- Half of the round screen about an upright shredder rotor. Paper stays inside until its pieces pass; none may exceed 160 mm².
- Datum: rotor axis and mid-height; x outward, y rearward, in mm. Plates close the chamber, 150 apart.
- Three knives, with open gaps between them, sweep a radius of 160; the outer casing begins at 202.
- Front: the flange seats at x = 30, in front of y = -164, on M8 threads at y = -183, heights ±25. A 20 wide clamp strip lies over it.
- Rear: a fixed 12 mm pin at (24.6, 172.6), beside a post whose side is at x = 15. No screw can be reached here.
- A stiffening rim, 6 high, is welded round the outside at mid-height.
- The operator changes it from the front, with the casing off and the rotor in place. Each half may swing out by about 20 degrees.
- Annual need: 300, for left and right sides.

A change from the front only means screws at the front and a hook at the rear. The half is 3 mm S355 sheet, laser-cut with its holes, folded, rolled and oiled.

- **Holes:** 184 of 12 mm. Each has 113 mm² against the 160 allowed, but a folded piece can pass and open out, so the grade is to be tested. Staggered rows leave webs of about 6 mm. A plain band 20 mm high at the middle takes the rim's weld.
- **Radius:** 165 mm inside, 5 mm clear of the knives.
- **Tail:** it bends back round the pin at 6.3 mm radius and leans by 20 degrees. Shut, it is caught between pin and post. Swung out by 20 degrees, it lies parallel to the post and slides off forward. That slide of 14 mm takes the bend about 9 mm into the knives' circle, so the rotor is first turned until a gap between two knives faces the rear.
- **Height:** 149 mm, so it moves between the plates. Left open, the other 1 mm would be a slit along the whole edge, and paper 0.1 mm thick can slide through that flat, whatever its area, so the limit of 160 mm² would not hold. A soft foam strip, 3 mm wide and 1 mm thick, is therefore glued along both degreased edges; the plates squeeze each strip to 0.5 mm, and the two fill the 1 mm. With them the half is 151 mm high and rubs on the plates at each change, so the strips are checked then and torn ones renewed. Beside the rear post a gap of 0.3 mm stays open over the whole height; whether paper turns into it is to be tested.
- **Symmetry:** turned upside down, the same piece fits the other side.

The part in build123d (millimetres):

```python
"""Screen half."""

import math
from build123d import *

CHAMBER_H = 150
PACK_HALF = 30
REAR_POST_HALF = 15
REAR_POST_W = 60
SCREEN_BOLT_Y = 183
SCREEN_PITCH = 50
SCREEN_R, SCREEN_T, SCREEN_HOLE, SCREEN_ROWS, SCREEN_COLUMNS, SCREEN_CLAMP = 165, 3, 12, 4, 23, (20, CHAMBER_H - 10, 10)  # so many rows on each side of the rim
SCREEN_START = -70
SCREEN_STEP = 6.4
SCREEN_ROW_PITCH = 16
HINGE_PIN_D = 12
TAIL_ANGLE, TAIL_LIP, TAIL_PLAY = 20, 8, 0.3  # screens and casings hook round their pins, and slide off them once swung out by this angle
TAIL_R = HINGE_PIN_D / 2 + TAIL_PLAY
SIDES = (-1, 1)
M8_CLEAR = 9
CUT, KEEP = Mode.SUBTRACT, Mode.INTERSECT


def at(origin, z_dir=(0, 0, 1), x_dir=None):
    """A place with its z along z_dir."""
    return Plane(origin, x_dir or ((0, 1, 0) if abs(z_dir[0]) == 1 else (1, 0, 0)), z_dir).location


def radial(angle, radius, z):
    """A place on an upright cylinder: z points out, y upward."""
    return Rot(0, 0, angle) * at((radius, 0, z), (1, 0, 0))


def tail_pins(radius, t):
    """Left and right: the pin in the crook of a half shell's tail, whose back lies on the rear post."""
    x = REAR_POST_HALF + TAIL_PLAY + t + TAIL_R
    return [(s * x, math.sqrt((radius + t + TAIL_R) ** 2 - x * x)) for s in SIDES]


def crossways(y, pitch, count, x=0, side=1):
    """A column of places that point along x, about the middle of the chamber."""
    return [at((x, y, (k - (count - 1) / 2) * pitch), (side, 0, 0)) for k in range(count)]


def half_shell(radius, t, reach, inside):
    """Half a cylinder, with a flange on the knife post out to y = -reach, and a tail that is bent back round its pin at the rear post."""
    pin = Pos(*tail_pins(radius, t)[1]) * Rot(0, 0, -TAIL_ANGLE)
    with BuildPart() as shell:
        with BuildSketch() as section:
            Circle(radius + t)
            Polygon((PACK_HALF, -300), (300, -300), (300, 300), (0, 300), (0, 0), (PACK_HALF, 0), align=None, mode=KEEP)
            with Locations((PACK_HALF, 0)):
                Rectangle(t, reach, align=(Align.MIN, Align.MAX))
            with Locations(pin * Pos(-TAIL_R - t, TAIL_LIP)):
                Rectangle(REAR_POST_W, REAR_POST_W, align=Align.MAX, mode=CUT)
                Rectangle(t, REAR_POST_W, align=(Align.MIN, Align.MAX))
            Circle(radius, mode=CUT)
            for k in (0, t):
                fillet(section.vertices().sort_by_distance((PACK_HALF + k, -math.sqrt((radius + k) ** 2 - (PACK_HALF + k) ** 2)))[0], inside + t - k)
            for bend in (TAIL_R + t, TAIL_R):
                fillet(section.vertices().sort_by_distance((pin * Pos(-bend, -bend)).position)[0], bend)
        extrude(amount=CHAMBER_H / 2 - 0.5, both=True)  # a foam strip glued on each edge fills the 0.5 left to its plate
    return shell.part


with BuildPart() as screen:
    add(half_shell(SCREEN_R, SCREEN_T, SCREEN_BOLT_Y + SCREEN_CLAMP[0] / 2, 2 * SCREEN_T))
    with Locations(*[radial(SCREEN_START + SCREEN_STEP * (k + row % 2 / 2), SCREEN_R, s * SCREEN_ROW_PITCH * (row + 1))
                     for s in SIDES for row in range(SCREEN_ROWS) for k in range(SCREEN_COLUMNS)]):
        Cylinder(SCREEN_HOLE / 2, 4 * SCREEN_T, mode=CUT)
    with Locations(*crossways(-SCREEN_BOLT_Y, SCREEN_PITCH, 2, PACK_HALF)):
        Cylinder(M8_CLEAR / 2, 10, mode=CUT)

result = screen.part
```
